- One of two crossed ribs that hold a satellite's dish reflector on the upper deck. It gives support from side to side.
- Datum: deck surface, midway between two M5 inserts at x = ±380 mm; y is north, z is up.
- The reflector's back is a sphere of 2,483 mm radius, centred at y = 1,185, z = 2,496. The rib supports it along that curve.
- The reflector's axis leans 25° north, and the rib stands in the plane of that axis and x.
- The other rib is 3 mm thick, stands at x = 0, is 80 mm deep under the shell, and is already in place. It has a slot from its top to half its depth.
- Share of the load: about 740 N down and 310 N across at launch.
- Wide swings of temperature in orbit.
- Two a year.

The support must follow a sphere on top and stand on a flat deck, in a plane that leans 25°. A laser cuts that curve in 3 mm 5052-H32 without tooling, and a brake makes the feet.

The top edge is an arc of 2,483 mm radius, so the bond line is even. The arch below it leaves a rib 80 mm deep between two legs, each 80 mm wide. The piece spans 840 mm.

Each foot is a 30 mm flange bent by 65°. With the rib's lean of 25°, that lays it flat on the deck. One 5.5 mm hole in each foot meets the inserts.

A leg of 80 × 3 mm and about 210 mm free height buckles at roughly 2.8 kN if pinned at both ends, and carries about 0.5 kN with the side load.

The slot for the other rib is 3.3 mm wide and opens downward, 40 mm deep, so this rib drops over the one already standing.

The part in CadQuery (millimetres):

```python
"""Cross stand, drawn in the rib's own plane: x is east, y runs up the rib and z goes through the sheet, toward the feet.
The origin is midway between the legs, where the feet's bends start: 24.4 mm north of the brief's datum and 3.5 mm above it."""

import math
import cadquery as cq

CLEAR = {3: 3.4, 4: 4.5, 5: 5.5, 6: 6.6}  # ISO 273 medium


def sin(degrees):
    return math.sin(math.radians(degrees))


def cos(degrees):
    return math.cos(math.radians(degrees))


SKIN, CORE = 0.5, 19
PANEL = CORE + 2 * SKIN
EARTH_DECK_Z = 3360
EARTH_TOP_Z = EARTH_DECK_Z + PANEL
DISH_Z = 3700
DISH_TILT = 25
DISH_R = 625
DISH_DEPTH = 80
DISH_T = 1.5
SPHERE_R = (DISH_R**2 + DISH_DEPTH**2) / (2 * DISH_DEPTH)
STAND_T, STAND_DEPTH, STAND_LEG, STAND_FOOT, LAP = 3, 80, 80, 30, 3.3  # the crossed ribs and their posts
BACK_R = SPHERE_R + DISH_T
ARCH_R = BACK_R + STAND_DEPTH
BEND_R = 2 * STAND_T  # outside of the feet's bends

x0, x1 = -420, 420
angle = 90 - DISH_TILT

# centre of the dish's sphere, in the rib's plane
_cz = DISH_Z + (SPHERE_R - DISH_DEPTH) * cos(DISH_TILT)
_cy = (_cz - EARTH_TOP_Z - 2 * STAND_T * (1 - sin(DISH_TILT)) - STAND_T / 2 * sin(DISH_TILT)) / cos(DISH_TILT)


def under(x, r):
    """The point at x on the underside of the circle of radius r about the dish's centre."""
    return (x, _cy - math.sqrt(r**2 - x**2))


def on_bend(r, turn):
    """The point (y, z) at radius r on a foot's bend, after a turn in degrees."""
    return (-r * sin(turn), BEND_R - r * cos(turn))


# A rib under the dish, with a post at each end
rib = (
    cq.Workplane("XY")
    .moveTo(x0, 0)
    .lineTo(x0 + STAND_LEG, 0)
    .lineTo(*under(x0 + STAND_LEG, ARCH_R))
    .threePointArc(under(0, ARCH_R), under(x1 - STAND_LEG, ARCH_R))
    .lineTo(x1 - STAND_LEG, 0)
    .lineTo(x1, 0)
    .lineTo(*under(x1, BACK_R))
    .threePointArc(under(0, BACK_R), under(x0, BACK_R))
    .close()
    .extrude(STAND_T)
)

# The slot where the ribs cross, cut from the arch to half the rib's depth
slot = (
    cq.Workplane("XY")
    .center(*under(0, ARCH_R))
    .rect(LAP, STAND_DEPTH)
    .extrude(STAND_T)
)

# A foot with its bend, from x = 0
foot = (
    cq.Workplane("YZ")
    .moveTo(0, 0)
    .threePointArc(on_bend(BEND_R, angle / 2), on_bend(BEND_R, angle))
    .polarLine(STAND_FOOT, 180 - angle)
    .polarLine(STAND_T, 90 - angle)
    .lineTo(*on_bend(BEND_R - STAND_T, angle))
    .threePointArc(on_bend(BEND_R - STAND_T, angle / 2), (0, STAND_T))
    .close()
    .extrude(STAND_LEG)
)

flat_y, flat_z = on_bend(BEND_R, angle)
out = STAND_FOOT - 11
sole = cq.Plane(
    origin=(STAND_LEG / 2, flat_y - out * cos(angle), flat_z + out * sin(angle)),
    xDir=(1, 0, 0),
    normal=(0, sin(angle), cos(angle)),
)
foot = foot.cut(cq.Workplane(sole).circle(CLEAR[5] / 2).extrude(STAND_T))

result = (
    rib.cut(slot)
    .union(foot.translate((x0, 0, 0)))
    .union(foot.translate((x1 - STAND_LEG, 0, 0)))
)
```
